A 22 mm motor shaft in a robot's turret drives a spur pinion through a key, and something must keep that pinion from creeping off the shaft's end. The pinion's end face is flush with the shaft's end, and its other end stands against a shoulder on the shaft. The pinion has a 22 mm bore with a 0.5 mm chamfer, and its tooth roots lie on 43 mm. Its keyway, 6 mm wide, runs out through the end face and reaches 13.8 mm from the axis. The shaft has a central M6 thread, 16 mm deep, for an M6x16 cap screw with a lock patch. Below the pinion's end face there is 16 mm of free depth in a 58 mm pocket, which must also take the screw's head. On the side of the mating gear, from 9 mm off the shaft's axis, a reducer's case leaves only 10 mm. The gears are straight-toothed, so they give no steady axial force. They run in grease and reverse constantly. Yearly need: 300.

This is a retainer, not a torque path: the key drives, and straight teeth do not push the pinion along the shaft. A plain disc under one M6 screw is enough.

I turn it from C45, 28 mm across and 3 mm thick, with a 6.6 mm hole. The pinion's chamfered bore opens to 23 mm, so the disc overlaps the pinion's face by about 2 mm all round, except across the keyway, and stays well inside the tooth roots at 43 mm. Its middle lies on the shaft's end, which backs it under the screw's head, so 3 mm does not have to bridge the bore unsupported. With a 6 mm high screw head it uses 9 of the 16 mm of depth, which is also less than the 10 mm over the reducer's case.

Because shaft and pinion end flush, the washer limits the pinion's float to their length tolerance. It does not clamp the pinion hard. The edges are chamfered 0.3 mm and the surface is blackened, which is enough in grease.

The model, in build123d:

```python
"""End washer."""

import math
from typing import NamedTuple
from build123d import *

PITCH = {3: 0.5, 4: 0.7, 5: 0.8, 6: 1.0, 8: 1.25, 10: 1.5, 12: 1.75, 14: 2.0, 20: 1.5, 25: 1.5}  # M20 and M25 are the fine threads of glands
LEAD_IN = 0.5
STOCK = 2.5  # machining allowance on castings


def sign(side):
    return 1 if side[0] == "+" else -1


def spot(side, level, point=(0, 0)):
    u, v = point
    return Vector({"X": (level, u, v), "Y": (u, level, v), "Z": (u, v, level)}[side[-1]])


def way(side):
    return spot(side, sign(side))


def polar(radius, angle, centre=(0, 0)):
    return (centre[0] + radius * math.cos(math.radians(angle)), centre[1] + radius * math.sin(math.radians(angle)))


def rounded(corners, radius=0, grow=0):
    """The circles that round a polygon given anticlockwise; a corner may carry its own radius."""
    circles = []
    for k, (u, v, *own) in enumerate(corners):
        here = Vector(u, v)
        come = (here - Vector(*corners[k - 1][:2])).normalized()
        go = (Vector(*corners[(k + 1) % len(corners)][:2]) - here).normalized()
        turn = 1 if come.cross(go).Z > 0 else -1
        r = own[0] if own else radius
        r = turn * max(r + turn * grow, 1.5) if r else 0
        centre = here + Vector(come.Y + go.Y, -come.X - go.X) * ((grow - r) / (1 + come.dot(go)))
        circles.append((centre.X, centre.Y, r))
    return circles


class Bore(NamedTuple):
    """A round seat from its mouth to its floor, with a lead-in."""
    side: str
    centre: tuple
    d: float
    mouth: float
    floor: float
    lead: float = LEAD_IN


class Facing(NamedTuple):
    """A flat, milled inside an outline of circles, from "height" above its level."""
    side: str
    level: float
    circles: list
    height: float = STOCK + 1


class Turned(NamedTuple):
    """A round piece about z: its outside and its inside as steps (diameter, from, to)."""
    outside: list
    inside: list = ()
    edge: float = LEAD_IN


CENTRE = (0, 0)
END_WASHER = Turned([(28, 0, 3)], [(6.6, 0, 3)], 0.3)


def across(axis, level):
    """The sketch plane square to an axis."""
    return {"X": Plane.YZ.offset(level), "Y": Plane.XZ.offset(-level), "Z": Plane.XY.offset(level)}[axis[-1]]


def place(side, level, point=CENTRE, turn=0):
    """Sets a piece's origin on a point, with its z axis toward a side."""
    return Plane(spot(side, level, point), spot(side, 0, polar(1, turn)), way(side)).location


def tangents(circles):
    """For each circle, the outward normal of the straight that leaves it for the next."""
    normals = []
    for (u0, v0, r0), (u1, v1, r1) in zip(circles, [*circles[1:], circles[0]]):
        run = Vector(u1 - u0, v1 - v0)
        lean = (r0 - r1) / run.length
        normals.append(run.normalized() * lean + Vector(run.Y, -run.X).normalized() * math.sqrt(1 - lean**2))
    return normals


def wrap(circles, grow=0):
    """A sketch drawn tight round circles (u, v, r), anticlockwise; a negative r is a hollow, no r a corner."""
    circles = [(u, v, (r[0] if r else 0) + grow) for u, v, *r in circles]
    if len(circles) == 1:
        return Face(Wire.make_circle(circles[0][2], Plane((*circles[0][:2], 0))))
    normals, edges = tangents(circles), []
    for k, (u, v, r) in enumerate(circles):
        centre, come, go, (u1, v1, r1) = Vector(u, v), normals[k - 1], normals[k], circles[(k + 1) % len(circles)]
        if r:
            sweep = math.degrees(math.atan2(come.cross(go).Z, come.dot(go))) % math.copysign(360, r)
            edges.append(Edge.make_three_point_arc(centre + come * r, centre + come.rotate(Axis.Z, sweep / 2) * r, centre + go * r))
        edges.append(Edge.make_line(centre + go * r, Vector(u1, v1) + go * r1))
    return Face(Wire(edges))


def disc(diameter, centre=CENTRE):
    return wrap([(*centre, diameter / 2)])


def prism(sketch, axis, start, end, draft=0, mode=Mode.ADD):
    """Extrudes a sketch, or several, along an axis from one level to another."""
    along = spot(axis, end - start)
    faces = [across(axis, start) * face for face in (sketch if isinstance(sketch, list) else sketch.faces())]
    return extrude([face if face.normal_at().dot(along) > 0 else -face for face in faces], along.length, taper=draft, mode=mode)


def cut(sketch, axis, start, end, draft=0):
    return prism(sketch, axis, start, end, draft, Mode.SUBTRACT)


def spin(profile, side="+Z", centre=CENTRE, mode=Mode.ADD):
    """Revolves a profile of (radius, level[, corner radius]) about an axis through a centre."""
    axis = "+" + side[-1]
    section = place(axis, 0, centre) * (Plane.XZ * wrap(rounded(profile) if any(len(p) > 2 for p in profile) else profile))
    return revolve(section, Axis(spot(axis, 0, centre), way(axis)), mode=mode)


def contour(steps, edge, outside):
    """The (radius, z) line along steps, with its corners chamfered."""
    out, line = 1 if outside else -1, []
    for k, (d, z0, z1) in enumerate(steps):
        for z, other, inward in ((z0, k - 1, 1), (z1, k + 1, -1)):
            drop = out * (d - steps[other][0]) / 2 if 0 <= other < len(steps) else edge * 2
            size = min(edge, drop / 2) if drop > 0 else 0
            line += [(d / 2 - out * size, z), (d / 2, z + inward * size)][::inward] if size else [(d / 2, z)]
    return line


def turn(piece):
    """Revolves a turned piece about z."""
    outside = contour(piece.outside, piece.edge, True)
    inside = contour(piece.inside, piece.edge, False) or [(0, outside[0][1]), (0, outside[-1][1])]
    spin(outside + inside[::-1])


def machine(*features):
    """Cuts facings, bores and holes."""
    for f in features:
        out = sign(f.side)
        if isinstance(f, Facing):
            cut(wrap(f.circles), f.side, f.level, f.level + out * f.height)
        elif isinstance(f, Bore):
            r = f.d / 2
            mouth = [(r, f.mouth - out * f.lead), (r + f.lead, f.mouth)] if f.lead else [(r, f.mouth)]
            spin([(0, f.floor), (r, f.floor), *mouth, (0, f.mouth)], f.side, f.centre, Mode.SUBTRACT)
        else:
            steps = [(f.d, f.thread or f.depth), *([f.sink] if f.sink else []), *([(tap_drill(f.d), f.depth)] if 0 < f.thread < f.depth else [])]
            for d, depth in steps:
                cut([disc(d, p) for p in f.points], f.side, f.level, f.level - out * depth)
            for p in f.points if f.lead else ():
                spin([(0, f.level), (f.d / 2 + f.lead, f.level), (f.d / 2 - 1, f.level - out * (f.lead + 1)), (0, f.level - out * (f.lead + 1))], f.side, p, Mode.SUBTRACT)
            for p in f.points if f.pointed else ():
                floor, last = f.level - out * f.depth, steps[-1][0]
                spin([(0, floor), (last / 2, floor), (0, floor - out * 0.3 * last)], f.side, p, Mode.SUBTRACT)


def tap_drill(size):
    return round(size - PITCH[size] + 0.01, 1)


def turned_piece(piece, *features):
    with BuildPart() as part:
        turn(piece)
        machine(*features)
    return part.part


result = turned_piece(END_WASHER)
```
